This is the frame and air cylinder of a miniature sprue gripper; 1,500 are needed a year. Datum: centre of a 4 mm through mounting hole along z; y runs to the rear.

- Clamp: 10 mm round, 12 mm long, along y. M5 fitting on that axis, port face at y = 25.8.
- Two opposed 6 mm pistons with lip seals along x at y = 5.8. Seals travel to 5 mm from centre. 6 bar.
- Two jaws, 3 mm thick, on 1.98 x 6 mm pins along z at x = ±5, y = -2.2; up to about 45 N outward per pin.
- Jaw stops: flanks 1.95 mm inboard of each pivot, leaning 28° behind and 19° ahead, touched 4.8 mm behind and 5.3 mm ahead, measured along the flanks.
- A 2.25 mm spring crosses at y = -5 and bows rearward.
- A flush cover hides the pins.
- Room: 20 mm wide, 12 mm thick, front no further than y = -9.5. 5 to 70 °C, light.

Nearly everything here is a hole or slot located from one datum, so I machine it from 7075-T6 bar: shank and port turned, head milled, slot cut last. Hard anodising gives the cylinder and pin holes a wearing surface; they are reamed 0.03 mm over to leave room for it.

The head is 16 x 8 mm with an R8 nose. The slot is 3.15 mm wide and leaves a wedge standing round the mounting hole, whose rear flanks and tip are the jaw stops. A 3 mm hole through the wedge, 0.3 mm behind the spring's axis, guides it.

The cylinder is unbroken for 10.2 mm, so in use the seals never cross the slot. Outside that it opens to 6.3 mm, to let them in uncut. A 0.6 mm rib in the middle stops each piston with its seal clear of the air passage.

The cover's recess is only 0.6 mm deep, which leaves 0.385 mm over the cylinder. Hoop stress there is about 0.6 x 3 / 0.385 = 5 MPa. The pin seats are blind, each with a funnel on its unloaded side.

The part in build123d (millimetres):

```python
"""Body."""

from math import cos, radians, sin, tan
from build123d import *

REAM_OVER = 0.03  # stock oversize of the reamers, which leaves room for the coat
SHANK_D = 10  # fits a standard 10 mm gripper clamp
SHANK_L = 15
HEAD_W = 16
HEAD_T = 8
HEAD_L = 19
SHOULDER_Y = 10.8
EDGE = 0.5  # chamfer round the head and at the end of the shank
MOUNT_D = 4
MOUNT_CHAMFER = 0.5  # on the back
RECESS_D = 13
RECESS_CHAMFER = 0.15
LIFT_CHAMFER = 0.4  # on the mounting hole, under the cover: a hook lifts the cover there for service
SLOT_T = 3.15  # leaves the jaws 0.1 of end play after anodising
PORT_Y = SHOULDER_Y + SHANK_L
NOSE_R = HEAD_W / 2
NOSE_Y = SHOULDER_Y - HEAD_L + NOSE_R
BEVEL = (SHANK_D - HEAD_T) / 2
PORT_D = 5  # M5 x 0.8 port for a standard push-in fitting
PORT_PITCH = 0.8
PORT_DEPTH = 6
PORT_CORE_DEPTH = 8.5
PORT_CHAMFER = 0.1  # beyond the thread's major diameter
PASSAGE_D = 2
DRILL_POINT = 118
BORE_D = 6  # H8 once anodised: cylinder for 6 mm piston seals
BORE_REAMED = BORE_D + REAM_OVER
BORE_L = 10.2  # unbroken length in the middle of the head, which the seals never leave
RIB_D = 5.6  # rib between the two halves of the cylinder: it stops each piston with its seal clear of the air passage
RIB_W = 0.6
BORE_Y = SHOULDER_Y - 5
OPENING_D = 6.3
OPENING_LEAD = 0.1  # radial width of the lead-in at each opening
LEAD_ANGLE = 30
OPENING_DEPTH = (HEAD_W - BORE_L) / 2 - (OPENING_D - BORE_REAMED) / 2 / tan(radians(LEAD_ANGLE))
PIVOT_X = 5  # under the cover
PIVOT_Y = -2.2
PIN_SIZE = 2  # nominal
PIN_L = 6
PIN_HOLE_D = PIN_SIZE + REAM_OVER  # in cheeks and jaw, 0.025 of play once anodised: with the cover off, a magnet draws the pin
PIN_PILOT_D = 1.8
PIN_PILOT_EXTRA = 0.5  # chip room under the reamer
PIN_SUNK = 0.3  # below the floor of the recess, for a pin that is 0.25 over length
FUNNEL_R = 1.35  # leads a pin into its seat
FUNNEL_IN = 0.5  # off the seat toward the middle, as the wall of the recess guides the pin on the other side
FUNNEL = Vector(PIVOT_X, PIVOT_Y) - Vector(PIVOT_X, PIVOT_Y).normalized() * FUNNEL_IN
FRONT_ANGLE = 19
REAR_ANGLE = 28
WEDGE_GAP = 1.95  # from a pivot to both of its flanks
WEDGE_TIP_Y = -6.6
WEDGE_KINK_Y = PIVOT_Y + WEDGE_GAP * sin(radians(REAR_ANGLE + FRONT_ANGLE) / 2) / cos(radians(REAR_ANGLE - FRONT_ANGLE) / 2)
COVER_T = 0.6
RECESS_Z = HEAD_T / 2 - COVER_T
PIN_Z = RECESS_Z - PIN_SUNK - PIN_L
SPRING_Y = -5
GUIDE_D = 3  # hole through the wedge
GUIDE_Y = SPRING_Y + 0.3  # room for the spring to bow back in one arc as the jaws shut


def flank_x(y):
    """Half the width of the wedge."""
    angle = radians(REAR_ANGLE if y > WEDGE_KINK_Y else FRONT_ANGLE)
    return PIVOT_X - WEDGE_GAP / cos(angle) + (y - PIVOT_Y) * tan(angle)


point = 1 / tan(radians(DRILL_POINT / 2))
core_r, core_y = (PORT_D - PORT_PITCH) / 2, PORT_Y - PORT_CORE_DEPTH
with BuildPart() as body:
    # Head
    with BuildSketch():
        with BuildLine():
            Polyline((-NOSE_R, NOSE_Y), (-NOSE_R, SHOULDER_Y), (NOSE_R, SHOULDER_Y), (NOSE_R, NOSE_Y))
            CenterArc((0, NOSE_Y), NOSE_R, 180, 180)
        make_face()
    extrude(amount=HEAD_T / 2, both=True)
    rims = body.edges().filter_by(Plane.XY).filter_by_position(Axis.Y, -HEAD_L, SHOULDER_Y - EDGE)
    chamfer(rims, EDGE)

    # Shank, bevelled down to both flats
    with BuildSketch(Plane.XZ.offset(-SHOULDER_Y)):
        Circle(SHANK_D / 2)
    extrude(amount=-SHANK_L)
    chamfer(body.edges().sort_by(Axis.Y)[-1], EDGE)
    with BuildSketch(Plane.YZ):
        Polygon((SHOULDER_Y, HEAD_T / 2), (SHOULDER_Y + 2 * BEVEL, HEAD_T / 2 + 2 * BEVEL), (SHOULDER_Y, HEAD_T / 2 + 2 * BEVEL), align=None)
        mirror(about=Plane.XZ)
    extrude(amount=SHANK_D / 2, both=True, mode=Mode.SUBTRACT)

    # Cylinder across the head, with a lead-in at each step and the rib in its middle
    lead = OPENING_LEAD / tan(radians(LEAD_ANGLE))
    with BuildSketch():
        with Locations((0, BORE_Y)):
            Polygon((0, 0), (HEAD_W / 2, 0), (HEAD_W / 2, OPENING_D / 2 + OPENING_LEAD), (HEAD_W / 2 - lead, OPENING_D / 2),
                    (HEAD_W / 2 - OPENING_DEPTH, OPENING_D / 2), (BORE_L / 2, BORE_REAMED / 2), (RIB_W / 2, BORE_REAMED / 2),
                    (RIB_W / 2, RIB_D / 2), (0, RIB_D / 2), align=None)
        mirror(about=Plane.YZ)
    revolve(axis=Axis((0, BORE_Y, 0), (1, 0, 0)), mode=Mode.SUBTRACT)

    # Port and air passage
    with BuildSketch():
        Polygon((0, BORE_Y), (PASSAGE_D / 2, BORE_Y), (PASSAGE_D / 2, core_y - (core_r - PASSAGE_D / 2) * point), (core_r, core_y),
                (core_r, PORT_Y - PORT_DEPTH), (PORT_D / 2, PORT_Y - PORT_DEPTH), (PORT_D / 2, PORT_Y - PORT_CHAMFER),
                (PORT_D / 2 + PORT_CHAMFER, PORT_Y), (0, PORT_Y), align=None)
    revolve(axis=Axis.Y, mode=Mode.SUBTRACT)

    # Slot for the jaws: it runs round the wedge and out into the cylinder
    with BuildSketch():
        with Locations((0, BORE_Y)):
            Rectangle(2 * HEAD_W, HEAD_L, align=(Align.CENTER, Align.MAX))
        flank = [(flank_x(y), y) for y in (WEDGE_TIP_Y, WEDGE_KINK_Y, BORE_Y)]
        Polygon(*flank, *[(-x, y) for x, y in reversed(flank)], align=None, mode=Mode.SUBTRACT)
    extrude(amount=SLOT_T / 2, both=True, mode=Mode.SUBTRACT)

    # Guide for the spring
    with Locations(Plane.YZ):
        with Locations((GUIDE_Y, 0)):
            Cylinder(GUIDE_D / 2, HEAD_W, mode=Mode.SUBTRACT)

    # Recess for the cover, and the mounting hole
    with Locations((0, 0, HEAD_T / 2)):
        Hole(RECESS_D / 2, COVER_T)
    chamfer(body.edges(Select.LAST).filter_by(GeomType.CIRCLE).sort_by(Axis.Z)[-1], RECESS_CHAMFER)
    with Locations(Plane.YX.offset(HEAD_T / 2)):
        CounterSinkHole(MOUNT_D / 2, MOUNT_D / 2 + MOUNT_CHAMFER, HEAD_T, 90)
    with Locations((0, 0, RECESS_Z)):
        CounterSinkHole(MOUNT_D / 2, MOUNT_D / 2 + LIFT_CHAMFER, HEAD_T, 90)

    # Blind seats for the pivot pins, each with its funnel
    with Locations((PIVOT_X, PIVOT_Y, RECESS_Z), (-PIVOT_X, PIVOT_Y, RECESS_Z)):
        CounterBoreHole(PIN_PILOT_D / 2, PIN_HOLE_D / 2, RECESS_Z - PIN_Z, RECESS_Z - PIN_Z + PIN_PILOT_EXTRA)
    with Locations((FUNNEL.X, FUNNEL.Y, RECESS_Z), (-FUNNEL.X, FUNNEL.Y, RECESS_Z)):
        Cone(0, FUNNEL_R, FUNNEL_R, align=(Align.CENTER, Align.CENTER, Align.MAX), mode=Mode.SUBTRACT)

result = body.part
```
